Inside a robot vacuum's base station, dust-laden air comes up a plastic riser and has to turn sideways into a disposable bag. Design the piece that makes the turn, holds the bag's card collar and carries the switch that senses it.

Datum: the riser's centre, at its top edge; x points to the bag, z up. The riser is 30.9 × 39.9 outside at z −9, the long side along y, and slightly slimmer above. The collar is 70 wide and 2 thick, reaches from z −7 to 42, and has its near face at x 19.8 and a 28 mm hole at z 14. It slides in from above, and its lower edge is bevelled on the near side, 1.7 deep and 3.5 high, over the middle 40. A foam ring, 36/26 × 3, seals round the hole. The switch is 5.8 thick and has 2 × 10 screws for plastics, 6.5 apart, and a plunger 7.2 long from their line. It trips after 0.8 of its 2.1 stroke. A lid closes at z 42.6.

Suction reaches 15 kPa. We build 60,000 stations a year.

The user pushes a card in blind, so guidance matters more than strength: with a clogged bag, 15 kPa pulls at the card with at most 15 N, over the 36 mm foam ring, and lifts the cap with only 18 N, over the riser's whole outline. I mould one ABS piece, a cap with a front plate, and bond it to the riser.

The cap slips 9 mm over the riser with 0.15 mm of clearance a side, which the adhesive fills all round, and is closed by a 2 mm roof. The dust leaves by a 26 mm port at z 14, inside the collar's 28 mm hole, so no card edge stands in the stream.

Four ribs inside the cap set its height. They are 1.5 mm deep, stand on the two side walls, clear of the port, and end at z 0, where they rest on the riser's 2 mm wall. Cap and riser both taper by 0.6° a side, so the taper can't do this: with 0.03 mm of clearance a side, a bore only 0.1 mm too narrow jams the cap 1.9 mm high, and the card, which has 0.6 mm to the lid, holds the lid open. With 0.15 mm a side, the cap still reaches its ribs if the bore is up to 0.3 mm too narrow.

Two rails form slots for the 2 mm card and hold its edges. The slots are 2.2 mm wide at the foot and, by their draft, 2.9 mm at the top. A shelf at z −7 stops it at the right height. The foam leans the card on the slots' lips. The plate then leaves about 2.2 mm to the card, which squeezes the 3 mm foam by a quarter.

The switch lies on the roof, its screw line at x 14.5. The card on the lips then pushes the plunger 1.4 mm, 0.6 past its trip point and 0.7 short of its end. A hand that presses the card back can bottom the plunger, until the foam pushes the card forward again.

CAD program (CadQuery, mm):

```python
"""Bag holder. The brief's datum, the riser's centre at its top edge, lies at x -71.5, y 0, z 277 here; the axes point the same way."""

import math
import cadquery as cq

WALL = 2
DRAFT = 0.5
LOW_DRAFT = 0.6  # tall walls, ribs and bosses
INSIDE_R = 1
SWITCH_PILOT = 1.55
SWITCH_BOSS = 4.4
SWITCH_HOLES = ((3.25, 0), (-3.25, 0))
SWITCH_FREE = 7.2
CHAMBER_Z = 164
CHAMBER_WALL = 3
RISER_X = (-88, -55)
RISER_Y = 21
RISER_TOP = 277
HOLDER_Z, HOLDER_TOP, HOLDER_X, COLLAR_X = 268, 312, -53.4, -51.7
BAG_PORT_Z = 291
BAG_PUSH = 1.9
BAG_SWITCH = (COLLAR_X - SWITCH_FREE + BAG_PUSH, 14.5)  # its plunger rides beside the collar's port

RISER_MID = sum(RISER_X) / 2
HEIGHT = HOLDER_TOP - HOLDER_Z


def level(z, x=0):
    return cq.Workplane("XY", origin=(x, 0, z))


def riser_outline(grow=0):
    return (
        cq.Sketch()
        .rect(RISER_X[1] - RISER_X[0] + 2 * grow, 2 * (RISER_Y + grow))
        .vertices()
        .fillet(6 + grow)
    )


HOLDER_FIT = -(HOLDER_Z - CHAMBER_Z - CHAMBER_WALL) * math.tan(math.radians(LOW_DRAFT)) + 0.15  # room for the adhesive

back, lip = COLLAR_X - 0.1, COLLAR_X + 2.1
screws = [(BAG_SWITCH[0] + y, BAG_SWITCH[1] + x) for x, y in SWITCH_HOLES]

# cap over the riser, with the plate that carries the bag's collar
plate = level(HOLDER_Z, HOLDER_X - 1.2).rect(2.4, 75.2).extrude(HEIGHT, taper=DRAFT)
holder = (
    level(HOLDER_Z, RISER_MID)
    .placeSketch(riser_outline(HOLDER_FIT + WALL))
    .extrude(HEIGHT, taper=DRAFT)
    .union(plate)
)
holder = holder.edges(
    cq.selectors.BoxSelector((-57, -21, HOLDER_Z + 10), (-54, 21, HOLDER_TOP - 10))
).fillet(INSIDE_R)

# rails for the bag's collar
rail_height = HEIGHT - 4
rail_x0, rail_x1 = HOLDER_X - 1, lip + 2.1
widening = 2 * rail_height * math.tan(math.radians(DRAFT))
groove = (
    level(HOLDER_TOP - 4, (back + lip) / 2)
    .rect(lip - back + widening, 2 * 35.3 + widening)
    .extrude(-rail_height, taper=DRAFT)
)
rails = (
    level(HOLDER_Z, (rail_x0 + rail_x1) / 2)
    .pushPoints([(0, 34.3), (0, -34.3)])
    .rect(rail_x1 - rail_x0, 6.6)
    .extrude(rail_height, taper=DRAFT)
    .cut(groove)
)
foot_x1 = lip + 1.7
foot = level(HOLDER_Z, (rail_x0 + foot_x1) / 2).rect(foot_x1 - rail_x0, 73).extrude(WALL)
holder = holder.union(rails).union(foot)
holder = holder.edges(
    cq.selectors.NearestToPointSelector((HOLDER_X, 0, HOLDER_Z + WALL))
).fillet(INSIDE_R)

# room for the riser
cavity = (
    level(HOLDER_Z, RISER_MID)
    .placeSketch(riser_outline(HOLDER_FIT))
    .extrude(HEIGHT - WALL, taper=LOW_DRAFT)
    .faces(">Z")
    .edges()
    .fillet(INSIDE_R)
)
holder = holder.cut(cavity)

# ribs that rest on the riser's edge
ribs = (
    level(HOLDER_TOP - 1)
    .pushPoints([(x, side * (RISER_Y - 2.85 / 2)) for x in (-79.5, -63.5) for side in (1, -1)])
    .rect(1.6, 2.85)
    .extrude(RISER_TOP - HOLDER_TOP + 1, taper=LOW_DRAFT)
)
holder = holder.union(ribs)

# switch bosses, kept within the outer wall
bosses = (
    level(HOLDER_TOP - WALL)
    .pushPoints(screws)
    .circle(SWITCH_BOSS / 2)
    .extrude(WALL - 6, taper=LOW_DRAFT)
    .intersect(
        level(HOLDER_Z, RISER_MID).placeSketch(riser_outline(HOLDER_FIT + 1)).extrude(HEIGHT)
    )
)
holder = holder.union(bosses)

# holes that are formed by tapered pins; they have their diameter a few millimetres in
pins = (
    level(HOLDER_TOP)
    .pushPoints(screws)
    .circle((SWITCH_PILOT + 0.06) / 2)
    .extrude(-4.9, taper=0.55)
)
port = cq.Workplane("YZ", origin=(HOLDER_X - 6, 0, BAG_PORT_Z)).circle(13).extrude(7)

result = holder.cut(pins).cut(port)
```
